Stations are in mm behind the mounting face of a servo motor that needs 3,000 of these shafts a year. In front stands the 28 k6 x 60 drive end with an 8 x 7 x 50 key and an M10 centre thread; then come a seal lip on 38 diameter at 1 to 8, a 40 mm bearing bore at 14 to 32, balance discs of 50 bore at 50 to 58 and 184 to 192 with rotor packs of 50.16 bore between them on a 6 x 6 x 70 key, a 1 mm shim and a brake hub of 40 bore from 251 to 288 on a 12 x 8 x 28 key, an M40 x 1.5 nut 9 wide, a 30 mm bearing bore at 310 to 326 with a circlip, and an encoder on a 14 mm 1:10 taper from 337 to 355 with an M5 screw. It turns at up to 4,000 rpm with 129 Nm at peak, 1,218 N across the middle of the drive end and 231 N pushing rearward.

The drive end is the critical section: 129 Nm gives 30 MPa of shear in the full round and 48 MPa on the 24 mm circle beneath the keyway. C45 is strong enough, and it can be induction hardened where the seal's lip runs.

The shaft is turned from bar, and its seats are ground between centres, so they run true to one another. Both threaded ends have 60° centres for that.

A 58 mm collar ends at 50 mm and stops the first balance disc. Behind it, apart from two grooves, the diameters never grow, so discs, packs, brake and rear bearing all go on from the rear. The core is 50.1 mm, which grips the discs with 0.1 mm. The 47 mm neck after it lets them pass freely and ends in the shoulder for the brake's shim.

A 37.7 mm relief frees the M40 thread from the hub's seat, and a 36 mm shoulder locates the rear bearing against its circlip.

The part in CadQuery (millimetres):

```python
"""Shaft."""

import math
import cadquery as cq

END_D, END_L, END_THREAD, END_THREAD_L = 28, 60, 10, 22
STACK_Z = 58
STACK_L = 126
STACK_END, STACK_MID = STACK_Z + STACK_L, STACK_Z + STACK_L / 2
DISC_T = 8
FRONT_BEARING, FRONT_BEARING_Z = (40, 80, 18), 14
REAR_BEARING, REAR_BEARING_Z = (30, 62, 16), 310
FRONT_BEARING_END, RETAINER_Z = FRONT_BEARING_Z + FRONT_BEARING[2], REAR_BEARING_Z + REAR_BEARING[2]
SEAL = (38, 52, 7)
SPRING_Z = 11
HUB_Z = 252
HUB_L = 36
BRAKE_SHIM = (40.2, 50, 1)
NUT_THREAD = 40
NUT_L = 9
HUB_SHOULDER, HUB_END = HUB_Z - BRAKE_SHIM[2], HUB_Z + HUB_L
TAPER_D, TAPER_Z, TAPER_L, TAPER_THREAD, TAPER_THREAD_L = 14, 337, 18, 5, 14
TAPER_TIP_D, SHAFT_END = TAPER_D - TAPER_L / 10, TAPER_Z + TAPER_L
SHOULDER_D, COLLAR_D, CORE_D, NECK_D, HUB_SEAT_D, BRAKE_NECK_D = 48, 58, 50, 47, 40, 36
COLLAR_END, COLLAR_L = STACK_Z - DISC_T, 6
FRONT_SEAT_Z, CORE_END, HUB_SEAT_END, REAR_SEAT_END = SPRING_Z + 1, STACK_END + DISC_T + 2, HUB_END - 3, TAPER_Z - 4
NUT_THREAD_END, RELIEF_D = HUB_END + NUT_L + 2, 37.7
K_FIT, PRESS_FIT = 0.01, 0.1  # the balance discs keep 0.04 at 120 C
END_KEY, CORE_KEY, HUB_KEY = (8, 7, 50), (6, 6, 70), (12, 8, 28)
CORE_KEYWAY_FLOOR = CORE_D / 2 - 3.5
KEYWAYS = [(END_KEY, -END_L / 2, END_D / 2 - 4), (CORE_KEY, STACK_MID, CORE_KEYWAY_FLOOR), (HUB_KEY, (HUB_SHOULDER + HUB_SEAT_END) / 2, HUB_SEAT_D / 2 - 5)]
BEARING_CLIP, CLIP_PLAY = (28.6, 1.5, 35.5), 0.1
THREAD = {3: (0.5, 2.5, 3.4), 4: (0.7, 3.3, 4.5), 5: (0.8, 4.2, 5.5), 6: (1, 5, 6.6), 8: (1.25, 6.8, 9), 10: (1.5, 8.5, 11)}


def lean(length, angle):
    return length * math.tan(math.radians(angle))


def revolved(*points):
    """A solid of revolution about Z from the corners (radius, z) of its half section."""
    return cq.Workplane("XZ").polyline(points).close().revolve(360, (0, 0, 0), (0, 1, 0))


def drilled_depth(d, depth):
    """Full-diameter depth of the tap drill under a thread of that depth."""
    return depth + 2.5 * THREAD[d][0]


def tapped_centre(z, way, d, depth, centre):
    """A blind tapped hole with a 60 degree centre at its mouth, from z inward."""
    r, floor = THREAD[d][1] / 2, drilled_depth(d, depth)
    section = [(0, 0), (centre / 2, 0), (d / 2, lean((centre - d) / 2, 60)), (d / 2, depth), (r, depth), (r, floor), (0, floor + lean(r, 20))]
    return revolved(*[(x, z + way * down) for x, down in section])


def stepped(way, steps):
    """Half outline from an end of the shaft inward: each step is (diameter, start, lead-in)."""
    points = []
    for (d, start, lead), (_, end, _) in zip(steps, steps[1:]):
        points += [(d / 2 - lead / 2, start), (d / 2, start + way * lead), (d / 2, end)]
    return list(dict.fromkeys(points))


SHAFT_FRONT = stepped(1, [(END_D + K_FIT, -END_L, 2), (SEAL[0], 0, 1.6), (FRONT_BEARING[0] + K_FIT, FRONT_SEAT_Z, 0.5), (SHOULDER_D, FRONT_BEARING_END, 1),
                          (COLLAR_D, COLLAR_END - COLLAR_L, 1), (0, COLLAR_END - COLLAR_L / 2, 0)])
SHAFT_REAR = [(TAPER_TIP_D / 2 - 0.4, SHAFT_END), (TAPER_TIP_D / 2 + 0.02, SHAFT_END - 0.4), (TAPER_D / 2, TAPER_Z), (TAPER_D / 2, REAR_SEAT_END)] + stepped(
    -1, [(REAR_BEARING[0] + K_FIT, REAR_SEAT_END, 1), (BRAKE_NECK_D, REAR_BEARING_Z, 0.6), (NUT_THREAD, NUT_THREAD_END, 2), (HUB_SEAT_D + K_FIT, HUB_SEAT_END, 0),
         (NECK_D, HUB_SHOULDER, 0.6), (CORE_D + PRESS_FIT, CORE_END, 1.6), (COLLAR_D, COLLAR_END, 1), (0, COLLAR_END - COLLAR_L / 2, 0)])
SHAFT_GROOVES = [(RELIEF_D, HUB_SEAT_END, HUB_END), (BEARING_CLIP[0], RETAINER_Z, RETAINER_Z + BEARING_CLIP[1] + CLIP_PLAY)]
END_CENTRE_D, TAPER_CENTRE_D = 13, 6.5

shaft = revolved((0, -END_L), *SHAFT_FRONT[:-1], *reversed(SHAFT_REAR[:-1]), (0, SHAFT_END))
for groove, start, end in SHAFT_GROOVES:
    shaft = shaft.cut(revolved((groove / 2, start), (CORE_D / 2, start), (CORE_D / 2, end), (groove / 2, end)))
for (width, _, length), middle, floor in KEYWAYS:
    keyway = cq.Workplane(cq.Plane(origin=(0, floor, middle), xDir=(0, 0, 1), normal=(0, 1, 0))).slot2D(length, width).extrude(width)
    shaft = shaft.cut(keyway)
shaft = shaft.cut(tapped_centre(-END_L, 1, END_THREAD, END_THREAD_L, END_CENTRE_D))
shaft = shaft.cut(tapped_centre(SHAFT_END, -1, TAPER_THREAD, TAPER_THREAD_L, TAPER_CENTRE_D))

result = shaft
```
